The back of a robot's cabinet is closed by one removable panel, which also carries its air filters. 150 a year.

y from the machine's centre line, z from the floor, in mm:

- Opening: y ±250, up to a roof edge at z 1,623.5. Below lies deck foam with its top at z 346, to be pressed in 2 to 3.
- M4 threads at y ±240, z 380, 780, 1,180 and 1,580.
- Filter fan, 204 square, at (−122, 660), screws on a 186 square. Exit filter, 250 square, at (95, 1,440), screws on 232. Both have 18 mm rims and pass 30 l/s.
- Suction exhaust box, 200 square, at (−127, 1,112), screws on 180. Its outlet is 164 wide.
- Hose fittings M36 at y −179, z 1,333 and 1,447. Charging socket M40 at (150, 560).
- The filters weigh about 2 kg together. All filter screws are M4.
- The machine must meet IP54.

The panel is one flat laser-cut sheet of 1.5 mm DC01, powder-coated. The filters' frames are screwed on behind and the threaded strips hold its sides, so it needs no folds.

It measures 498 x 1,279 mm. That leaves 1 mm to the cabinet at the sides and top, and the lower edge, at 343.5, sinks 2.5 into the foam.

For IP54, weatherproof tape closes the joint, 25 wide along the top and folded over the roof's edge, and 10 wide down both sides to the foam. The threaded strips back the side gaps from z 360 to 1,600, but nothing backs the top one, and without the tape a slit of 1 x 498 mm would open into the cabinet under the roof. The tape is renewed whenever the panel has been off.

Air passes through rows of 6 mm slots at 12 mm pitch, so equal bars stay between them. In front of each cooling filter I split the rows into two columns with a 6 mm bar between, which halves the length of the bars. The fan's 28 slots of 80 mm open 0.013 m², so 30 l/s enters at 2.3 m/s. The exit filter's 34 slots open 0.021 m². The exhaust has 16 slots of 86 mm.

The holes for hose fittings and socket are 0.3 over their threads. All screw holes are 4.5.

The part in CadQuery (millimetres):

```python
"""Rear panel."""

import math
import cadquery as cq

LENGTH = 830
RIM = 15
BASE_Z = 272
BASE_T = 8
TUBE_H = 50
DECK_Z, DECK_T = BASE_Z + BASE_T + TUBE_H, 8
FLOOR = DECK_Z + DECK_T
HALF_L = LENGTH / 2 - RIM
SKIN = 1.5
GAP = 1
TOP = 1625
REAR_Y = 250
EDGE_Z = FLOOR + 5.5
REAR_SCREWS = [(s * (REAR_Y - 10), z) for s in (1, -1) for z in (380, 780, 1180, 1580)]
LOOP_Z = 1390
LOOP_R = 57
HOSE_D = 36
SOCKET_AT = (150, 560)
FAN_AT = (-122, 660)
FAN_SIZE = 204
FAN_SCREWS = 186
VENT_AT = (95, 1440)
VENT_SIZE = 250
VENT_SCREWS = 232
SLOT_W, SLOT_PITCH, FILTER_RIM = 6, 12, 18
DRUM = (158, -239)
INLET_R = 85
INLET_ANGLE = 135
EXHAUST_AT = (-127, 1112)
EXHAUST_SCREWS = 180
CLEAR = {3: 3.4, 4: 4.5, 5: 5.5, 6: 6.6, 8: 9, 10: 11, 12: 13.5}


def polar(r, angle):
    return r * math.cos(math.radians(angle)), r * math.sin(math.radians(angle))


def square_of(side, x=0, y=0):
    return [(x + a * side / 2, y + b * side / 2) for a in (1, -1) for b in (1, -1)]


def inner_face(y=0, z=0):
    """A workplane on the panel's inner face, centred at (y, z)."""
    return cq.Workplane("YZ", origin=(HALF_L - SKIN, y, z))


SKIN_TOP = TOP - SKIN
FILTER_SCREWS = square_of(FAN_SCREWS, *FAN_AT) + square_of(VENT_SCREWS, *VENT_AT) + square_of(EXHAUST_SCREWS, *EXHAUST_AT)
INLET = polar(INLET_R, INLET_ANGLE)
LOOP_Y = DRUM[1] + INLET[1]

# weatherproof tape closes the gaps at its sides and top
panel = (
    inner_face(0, (EDGE_Z + SKIN_TOP - GAP) / 2)
    .rect(2 * (REAR_Y - GAP), SKIN_TOP - GAP - EDGE_Z)
    .extrude(SKIN)
)

# the suction fan's exhaust
panel = panel.cut(
    inner_face(*EXHAUST_AT).rarray(1, SLOT_PITCH, 1, 16).slot2D(86, SLOT_W).extrude(SKIN)
)

# inlet and outlet of the cooling air
for spot, size in ((FAN_AT, FAN_SIZE), (VENT_AT, VENT_SIZE)):
    clear = size - 2 * FILTER_RIM
    panel = panel.cut(
        inner_face(*spot)
        .rarray(clear / 2 + 2, SLOT_PITCH, 2, clear // SLOT_PITCH)
        .slot2D(clear / 2 - 4, SLOT_W)
        .extrude(SKIN)
    )

panel = panel.cut(
    inner_face()
    .pushPoints([(LOOP_Y, LOOP_Z + s * LOOP_R) for s in (1, -1)])
    .circle(HOSE_D / 2 + 0.15)
    .extrude(SKIN)
)
panel = panel.cut(
    inner_face().pushPoints(REAR_SCREWS + FILTER_SCREWS).circle(CLEAR[4] / 2).extrude(SKIN)
)
panel = panel.cut(inner_face(*SOCKET_AT).circle(40.3 / 2).extrude(SKIN))

result = panel
```
